- Holds a row of six batteries down, and together sideways, in a tracked vehicle that drives over rough ground.
- Datum: centre of the row, on the tray that the strap stands on.
- The row is 462 mm wide. Its top is at 173 mm, and battery heights vary slightly.
- Foam goes between strap and batteries: 10 mm on top, squeezed to 7, and strips at both sides squeezed to 4.
- A separate beam, 40 mm square and 460 long, is welded along the strap's top and takes the bending there.
- Four M6 studs rise through the tray at x ±264, y ±20.
- The poles lie 112 mm to either side of the row's middle line and must stay free.
- Load: 1 g upward on 59 kg, about 580 N.
- It comes off upward for battery changes. 150 a year.

Three sides of the row need holding, and the studs stand outside it. A hat shape does both with one strip: 3 mm S235, 70 mm wide, laser cut and folded four times.

Inside, the hat is 470 mm wide, the row plus 4 mm of foam a side. Its underside lies at 180 mm, which squeezes the top foam by 3 mm and takes up the spread in battery height. At 70 mm wide it stays well clear of the poles.

On its own the flat top would bend to about 320 MPa under 580 N, past the yield of S235. That is why it relies on the beam, and the top stays plain and flat for it.

Each leg pulls with 290 N at 27.5 mm from the studs. Through the two 8 mm holes the foot sees about 100 MPa. The feet are 42 mm long, enough to seat a washer and nut clear of the fold.

The model, in build123d:

```python
"""Battery strap."""

from build123d import *

SIDES = (1, -1)  # right, left
battery_size = (77, 267, 170)
battery_pitch = 77
battery_count = 6
pack_w = battery_count * battery_pitch
pack_play = 4
pad_t = 3
strap_t = 3
strap_w = 70
strap_foot = 42
foam_t, pad_squeeze = 10, 3  # takes up the spread in the batteries' height
strap_half = pack_w / 2 + strap_t + pack_play
strap_h = pad_t + battery_size[2] + foam_t - pad_squeeze + strap_t
foot_hole = 8
tray_studs = [(a * (strap_half + 26), b * 20) for a in SIDES for b in SIDES]


def folded_section(corners, t, r):
    """A strip of thickness t along a mid-line of square corners, bent to inside radius r."""
    points = [Vector(c) for c in corners]
    lefts = [Vector(0, 0, 1).cross(b - a).normalized() * (t / 2) for a, b in zip(points, points[1:])]
    shifts = [lefts[0], *(a + b for a, b in zip(lefts, lefts[1:])), lefts[-1]]
    with BuildSketch() as section:
        Polygon(*[p - d for p, d in zip(points, shifts)], *[p + d for p, d in zip(points, shifts)][::-1], align=None)
        for p, d, a, b in zip(points[1:], shifts[1:], lefts, lefts[1:]):
            inside = d if a.cross(b).Z > 0 else -d
            fillet(section.vertices().sort_by_distance(p + inside)[0], r)
            fillet(section.vertices().sort_by_distance(p - inside)[0], r + t)
    return section.sketch


def hat_corners(half, height, foot, t):
    """Mid-line of a hat section: half its outer width, its height and the foot beyond it."""
    right = [(half - t / 2, height - t / 2), (half - t / 2, t / 2), (half + foot, t / 2)]
    return [(-x, z) for x, z in reversed(right)] + right


section = folded_section(hat_corners(strap_half, strap_h, strap_foot, strap_t), strap_t, strap_t)
with BuildPart() as part:
    with BuildSketch(Plane.XZ):
        add(section)
    extrude(amount=strap_w / 2, both=True)
    with Locations(*tray_studs):
        Hole(foot_hole / 2)

result = part.part
```
